A welding turntable's spindle turns in two taper roller bearings, held above a tilting cradle plate. This part holds the bearings and lines them up with a gear reducer underneath. Heights are from the cradle plate's top.

- Cradle plate: 8 mm thick, with a 115 mm hole. On a 150 mm circle round it are four 9 mm holes for the reducer's bolts and, midway between them on opposite sides, two M8 threads for the housing alone.
- Reducer flange against its underside: 115 mm register, 6 deep, and four M8 nuts on a 150 mm circle. The reducer must come off without the housing moving.
- Bearings: 45 x 85 x 20.75, cups 16 wide, mounted back to back. The inner rings' backs lie at +46 and -16.75.
- The spindle's flange, 104 across, turns with its underside at +49.
- A steel shield, 84 across and 1 thick, lies on the upper inner ring's back and turns with the spindle, inside the housing's bore.
- Loads: 300 kg straight down with the table level. With it vertical, 150 kg at +187 and a 38 kg plate at +73, both sideways.
- Slow turning, 2.5 rpm; grease.
- 300 needed yearly.

With the table vertical the upper bearing sees about 5.8 kN, so both cups need solid steel round them and one common axis. I turn the housing from S355 hollow bar. The body is 105 mm across, which leaves 10 mm of wall round the upper cup.

Between the two bores a 77 mm waist forms both shoulders. The bores are 84.95 mm, so the cups are pressed in. The body ends at +48, 1 mm under the spindle's flange.

A spigot 13 mm long goes through the 8 mm plate and 5 mm into the reducer's register, so one diameter centres all three. It stops 1 mm short of the register's floor, and the flange therefore seats properly.

The flange is 175 x 12 mm with six holes on the 150 mm circle: four shared with the reducer, and two that hold the housing when the reducer is off.

CAD program (FreeCAD, mm):

```python
"""Bearing housing, upright; z = 0 lies 43 mm below the cradle plate's top."""

import math
import FreeCAD as App
import Part
from FreeCAD import Vector

WIDE_LOCATE = 0.14
CUP_FIT = 0.05
CHANNEL_TOP = 43
MAIN_BEARING = dict(bore=45, od=85, t=20.75, b=19, cw=16, roller=9.4, n=19, angle=14.93, lean=13.06, apex=-129.4, s=143.8)  # 30209
SHIELD_Z = 89
UPPER_SEAT = SHIELD_Z - MAIN_BEARING["t"]
HOUSING_D, HOUSING_TOP, HOUSING_LOW, HOUSING_WAIST = 105, 91, 30, 77  # its spigot ends 1 above the floor of the reducer's register
LOWER_SEAT = HOUSING_LOW + 1 + MAIN_BEARING["cw"]  # the whole cup lies in its bore, behind the lead-in
HOUSING_FLANGE_D, HOUSING_FLANGE_T = 175, 12
REGISTER_D = 115
FLANGE_PCD = 150
CLEAR = {3: 3.4, 4: 4.5, 5: 5.5, 6: 6.6, 8: 9, 10: 11}


def polar(r, angle):
    return r * math.cos(math.radians(angle)), r * math.sin(math.radians(angle))


def four(pcd, start=45):
    """Four places on a bolt circle."""
    return [polar(pcd / 2, start + 90 * k) for k in range(4)]


def chamfered(points):
    """An outline in which a third number on a corner is its chamfer."""
    out = []
    for k, p in enumerate(points):
        if len(p) == 2:
            out.append(p)
            continue
        for q in (points[k - 1], points[(k + 1) % len(points)]):
            share = p[2] / math.dist(p[:2], q[:2])
            out.append((p[0] + (q[0] - p[0]) * share, p[1] + (q[1] - p[1]) * share))
    return out


def half_section(points):
    """Half the section of a round piece, as (radius, z)."""
    corners = [Vector(r, 0, z) for r, z in chamfered(points)]
    return Part.Face(Part.makePolygon(corners + corners[:1]))


HOUSING_SCREWS = four(FLANGE_PCD, 0)[::2]  # they hold and clock the housing with the reducer off
HOUSING_FLANGE_TOP = CHANNEL_TOP + HOUSING_FLANGE_T
HOUSING_OUTSIDE = [((REGISTER_D - WIDE_LOCATE) / 2, HOUSING_LOW, 1), ((REGISTER_D - WIDE_LOCATE) / 2, CHANNEL_TOP), (HOUSING_FLANGE_D / 2, CHANNEL_TOP, 0.5),
                   (HOUSING_FLANGE_D / 2, HOUSING_FLANGE_TOP, 1), (HOUSING_D / 2, HOUSING_FLANGE_TOP, 3), (HOUSING_D / 2, HOUSING_TOP, 1)]
HOUSING_BORE = MAIN_BEARING["od"] - CUP_FIT
HOUSING_INSIDE = [(HOUSING_BORE / 2, HOUSING_TOP, 0.8), (HOUSING_BORE / 2, UPPER_SEAT), (HOUSING_WAIST / 2, UPPER_SEAT), (HOUSING_WAIST / 2, LOWER_SEAT),
                  (HOUSING_BORE / 2, LOWER_SEAT), (HOUSING_BORE / 2, HOUSING_LOW, 0.8)]

housing = half_section(HOUSING_OUTSIDE + HOUSING_INSIDE).revolve(Vector(0, 0, 0), Vector(0, 0, 1), 360)
holes = [Part.makeCylinder(CLEAR[8] / 2, HOUSING_FLANGE_T + 2, Vector(x, y, CHANNEL_TOP - 1))
         for x, y in four(FLANGE_PCD) + HOUSING_SCREWS]
housing = housing.cut(holes)

result = housing
Part.show(result)
```
